- Keeps dust out of a robot's connector box, under a flat screwed lid that is opened for service.
- Datum: middle of the box's front edge, Y toward the back. The box is 300 mm wide and 287 mm long.
- Its sides end in flat lips, 24 mm wide, turned outward. Front and rear end in bare sheet edges, 2.5 mm thick, level with the lips. Each lip rounds down into its side over its inner 3 mm. The front and rear plates are folded back 30 mm along the inside of the sides, so at each of the four corners a groove, 5.5 mm wide and 5.5 mm deep, runs between fold and lip from the outside to 30 mm in.
- Six M5 screws at X = ±165, Y = 25, 143.5 and 262. Each has a steel washer, 12 mm wide and 1.6 mm thick, between lip and lid, which sets the gap.
- 400 a year.

The gap is fixed at 1.6 mm, so the seal must be soft enough to close to it under six small screws. Closed-cell EPDM foam, 2.5 mm thick, is squeezed by 36% and doesn't soak up water. It is cut from sheet as one frame, because joints at the corners would leak.

The outside follows the lips: 348 × 287 mm. The opening is 300 × 263 mm. That gives 24 mm strips on the lips and 12 mm strips over front and rear, where the thin sheet edge presses into the foam and needs some width to be sure of meeting it.

Six 12.5 mm holes surround the washers, so the screws clamp steel and can't crush the foam. Inside each hole 8.75 mm of foam remains as the sealing line; 5.75 mm of it lies on the flat of the lip and is fully squeezed.

Foam alone wouldn't seal at the four corners. The grooves there are 5.5 mm deep, the foam can swell only 0.9 mm into them, and dust would get through under the 12 mm strips. So before the gasket is laid, each groove is filled with silicone sealant, level with the lip, over the first 15 mm from the box's end, which is 3 mm past the strip, and left to cure. The strips then press on a level face from fold to lip. The sealant is a non-sag, neutral-curing kind: it stays in the open groove, and gives off no acid that would corrode the contacts in the box. It has to be renewed whenever the front or rear plate is taken off.

CAD program (FreeCAD, mm):

```python
"""Lid gasket. It is laid once the sealant in the box's four corner grooves has cured."""

import FreeCAD as App
import Part
from FreeCAD import Vector

BOX_W = 300
BOX_L = 287
BOX_LIP = 24
GASKET_T = 2.5
LID_WASHER = (6.4, 12, 1.6)
BOX_LID_SCREWS = [(s * (BOX_W / 2 + 15), y) for s in (1, -1) for y in (25, BOX_L / 2, BOX_L - 25)]


def make_rounded_plate(width, length, radius):
    plate = Part.makeBox(width, length, GASKET_T, Vector(-width / 2, (BOX_L - length) / 2, 0))
    corners = [e for e in plate.Edges if e.BoundBox.ZLength > GASKET_T / 2]
    return plate.makeFillet(radius, corners)


def make_lid_gasket():
    gasket = make_rounded_plate(BOX_W + 2 * BOX_LIP, BOX_L, 4)
    cuts = [make_rounded_plate(BOX_W, BOX_L - 24, 6)]
    for x, y in BOX_LID_SCREWS:
        cuts.append(Part.makeCylinder(LID_WASHER[1] / 2 + 0.25, GASKET_T, Vector(x, y, 0)))
    return gasket.cut(cuts)


result = make_lid_gasket()
Part.show(result)
```
